- Removable cover for a service opening in the back of a wet bench.
- The opening is 700 x 400 mm with 20 mm corners, in 10 mm plastic sheet. From its centre, M5 threads lie at x = 0 and ±365 mm, y = ±215 mm.
- The exhaust draws room air in through the cover: at least 10,000 mm² of free area.
- A 12 mm test finger must not pass, since motors and wiring lie behind.
- It is taken off with a tool, by one person.
- Indoors, with traces of acid in the air; flame-retardant, as the cabinet holds mains.
- Needed each year: 40.

The cover is a flat plate, 760 x 460 mm, that laps the opening by 30 mm all round. Its screws then sit in the middle of the lap, 15 mm from the edge. Six of them, in 5.5 mm holes, hold it; more would only slow the person who takes it off.

Air enters by six slots of 210 x 10 mm, 12,500 mm² together. At 10 mm wide they keep out the 12 mm finger, and their length gives the area with few cuts. They lie in two columns of three in the lower half.

Flame-retardant polypropylene, 10 mm thick, resists the acid traces and stays flat without a frame or folded edge. At little more than 3 kg one person can hold it. Holes, slots and the outline with its 15 mm corners are routed in a single set-up, and nothing is machined afterwards.

CAD program (CadQuery, mm):

```python
"""Hatch."""

import cadquery as cq

SHEET = 10
VENT = (210, 10)
HATCH = (760, 460)
HATCH_LAP = 30
CLEARANCE = {3: 3.4, 4: 4.5, 5: 5.5, 6: 6.6, 8: 9}


def hatch_screws(size):
    """Three along the top and the bottom; a tall hatch has one more at each side."""
    return [(i * (size[0] - HATCH_LAP) / 2, j * (size[1] - HATCH_LAP) / 2) for i in (-1, 0, 1) for j in (-1, 0, 1) if j or (i and size[1] > size[0])]


size = HATCH
vented = True

result = (
    cq.Workplane("XY")
    .rect(*size)
    .extrude(SHEET)
    .edges("|Z")
    .fillet(15)
    .cut(cq.Workplane("XY").pushPoints(hatch_screws(size)).circle(CLEARANCE[5] / 2).extrude(SHEET))
)
if vented:
    vents = (
        cq.Workplane("XY")
        .pushPoints([(u, v - size[1] / 2) for u in (-150, 150) for v in (70, 100, 130)])
        .slot2D(*VENT)
        .extrude(SHEET)
    )
    result = result.cut(vents)
```
